We have a rectangular vacuum chamber of 3 mm stainless sheet, and its side walls need stiffening from outside. Datum: the side wall's outer face at mid-height. The chamber is 306.1 mm high outside, with corners of 15 mm outer radius. Directly above and below your piece, a channel 46 mm wide, 40 mm high and 3.04 mm thick lies across roof and floor, open toward the chamber, and runs at least 40 mm out past the side wall.

Each such ring carries a 155 mm length of chamber under 1 bar from outside. Roof and floor are 806 mm wide, so the corners see about 0.65 kN m, plus 6.3 kN of thrust along your piece. The wall cycles between room temperature and 230 °C at most. We need 2,700 a year.

The corner moment matters most. If the side piece only propped the roof channel, that channel would carry 15.7 x 806² / 8 = 1.27 kN m at mid-span. A corner that holds 0.65 kN m halves this.

I fold a matching channel, 46 x 40 mm in 3.04 mm 304, which welds to the chamber without a change of metal. Its web runs on 37 mm past each end as a tongue, 39.7 mm wide, which slips between the neighbouring channel's legs with 0.1 mm each side and meets the underside of its web. So the outer face is tied round the corner as well as the legs. At its neck, with about 90 mm of chamber wall helping, the section is some 5,600 mm³, and bending is near 116 MPa. Local peaks at the welds remain to be tested.

The legs reach 7 mm down round the chamber's rounded corners, so the weld can run on without stopping there. The tongue is necked beside the folds.

The part in CadQuery (millimetres):

```python
"""Side rib. Its web runs on into the roof and floor ribs as two tongues, so that the hoop's corners carry bending.
Its legs are coped to the liner's round corners, and the weld runs on round them without a stop.
x runs up the side wall from its mid-height, and z out from its outer face."""

import cadquery as cq

WALL = 3.04
ROOM_H = 300
ROOM_R = 12
LINER_Z = ROOM_H / 2 + WALL
RIB_W, RIB_H, RIB_R, RIB_HORN = 46, 40, 4, 7
WELD_PLAY = 0.2


def rib(half_length):
    """A channel along x, its legs standing on z = 0."""
    outer = (
        cq.Workplane("XY")
        .box(2 * half_length, RIB_W, RIB_H, centered=(True, True, False))
        .edges("|X and >Z")
        .fillet(RIB_R + WALL)
    )
    inner = (
        cq.Workplane("XY")
        .box(2 * half_length, RIB_W - 2 * WALL, RIB_H - WALL, centered=(True, True, False))
        .edges("|X and >Z")
        .fillet(RIB_R)
    )
    return outer.cut(inner)


neck, w, root, tip = RIB_W / 2 - WALL - RIB_R, (RIB_W - WELD_PLAY) / 2 - WALL, LINER_Z + WALL, LINER_Z + RIB_H - WALL
r = ROOM_R + WALL

tongue = (
    cq.Workplane("XY")
    .workplane(offset=RIB_H - WALL)
    .polyline([
        (LINER_Z, -neck), (root, -neck), (root, -w), (tip, -w),
        (tip, w), (root, w), (root, neck), (LINER_Z, neck),
    ])
    .close()
    .extrude(WALL)
    .edges("|Z and >X")
    .fillet(RIB_R)
)

horns = (
    cq.Workplane("XZ")
    .center(LINER_Z - r / 2, (WALL - RIB_HORN) / 2)
    .rect(r, WALL + RIB_HORN)
    .extrude(RIB_W / 2, both=True)
    .cut(cq.Workplane("XY").box(4 * LINER_Z, RIB_W - 2 * WALL, 2 * RIB_H))
    .cut(cq.Workplane("XZ").center(LINER_Z - r, -r).circle(r).extrude(RIB_W, both=True))
)

result = (
    rib(LINER_Z)
    .union(tongue)
    .union(tongue.mirror("YZ"))
    .union(horns)
    .union(horns.mirror("YZ"))
)
```
